- Covers half of the middle slice of a robot's ball-shaped shoulder, which turns with the shaft. Two of these close the slice.
- Datum: the ball's centre; x outboard along the shoulder's shaft, y along the axis on which the upper arm swings, z toward this half.
- Inside: a metal bracket, x -42 to 33, y ±20, z ±27.5. M3 threads in its z 27.5 face, at x -24 and x 10, y 0.
- Shaft: 28 mm across, leaves toward -x.
- Upper arm's covers swing past from y 25.5 outward on both sides, through 93 degrees. They continue the same ball, 116 mm across. Between y -25.5 and 25.5 their neck sweeps over this slice's face, 59.5 mm and more from the y axis.
- The other half meets this one at z 0.
- Light knocks; in full view among white covers; dry or splashed.
- 160 a year.

The bracket's far corner, at 42, 20 and 27.5 mm, lies 54.0 mm from the centre. A 58 mm ball with a 2.5 mm wall has 55.5 mm inside, which clears it by 1.5.

The band runs to y ±24, so the swinging covers pass at 1.5 mm. Their neck passes over the 58 mm ball at 1.5 mm too, so no screw head may stand proud of it. It starts at z 0.2, which leaves a 0.4 seam between halves. A 30 mm opening on the -x side gives the shaft 1 mm all round.

Two 10 mm posts reach down from the skin to the bracket's face. Each leaves 3.6 mm of floor under an M3 head, and a 6.5 mm well takes head and driver. The ball's face then shows only two small holes.

Posts inside a thin sphere suit powder-printed PA12, which needs no mould. It's filled, sanded and sprayed.

The model, in FreeCAD:

```python
"""Shoulder band."""

import FreeCAD as App
import Part
from FreeCAD import Vector

CLEAR = {3: 3.4, 4: 4.5, 5: 5.5, 6: 6.6, 8: 9}  # clearance holes
PRINT_WALL = 2.5
BOND = 0.2  # half the seam between the two halves
ARM_FLOOR = 3.6
SHAFT_D = 28
YOKE_W = 55
BAND_SCREWS = (-24, 10)
BALL_R = 58
BAND_HALF = 24


def rod(start, way, d, length):
    return Part.makeCylinder(d / 2, length, start, way)


def block(x0, x1, y0, y1, z0, z1):
    return Part.makeBox(abs(x1 - x0), abs(y1 - y0), abs(z1 - z0), Vector(min(x0, x1), min(y0, y1), min(z0, z1)))


def screw_well(seat, way, size, floor):
    """Cutters for a screw that is sunk into a boss: seat is where the boss lands, way points outward."""
    head = seat + way * floor
    return [rod(seat - way, way, CLEAR[size], floor + 2), rod(head, way, {3: 6.5, 4: 8.5}[size], 160)]


def ball(r):
    sphere = Part.makeSphere(r)
    # poles along y, seam at the bottom
    turn = App.Rotation(Vector(0, 0, -1), Vector(-1, 0, 0), Vector(0, 1, 0), "ZXY")
    sphere.Placement = App.Placement(Vector(0, 0, 0), turn)
    return sphere


UP = Vector(0, 0, 1)
BAND_SEATS = [Vector(x, 0, YOKE_W / 2) for x in BAND_SCREWS]

band = ball(BALL_R).common(block(-70, 70, -BAND_HALF, BAND_HALF, BOND, 70))
band = band.cut(ball(BALL_R - PRINT_WALL).cut([rod(p, UP, 10, 50) for p in BAND_SEATS]))
band = band.cut(rod(Vector(0, 0, 0), Vector(-1, 0, 0), SHAFT_D + 2, 70))
band = band.cut([cutter for p in BAND_SEATS for cutter in screw_well(p, UP, 3, ARM_FLOOR)])

result = band
Part.show(result)
```
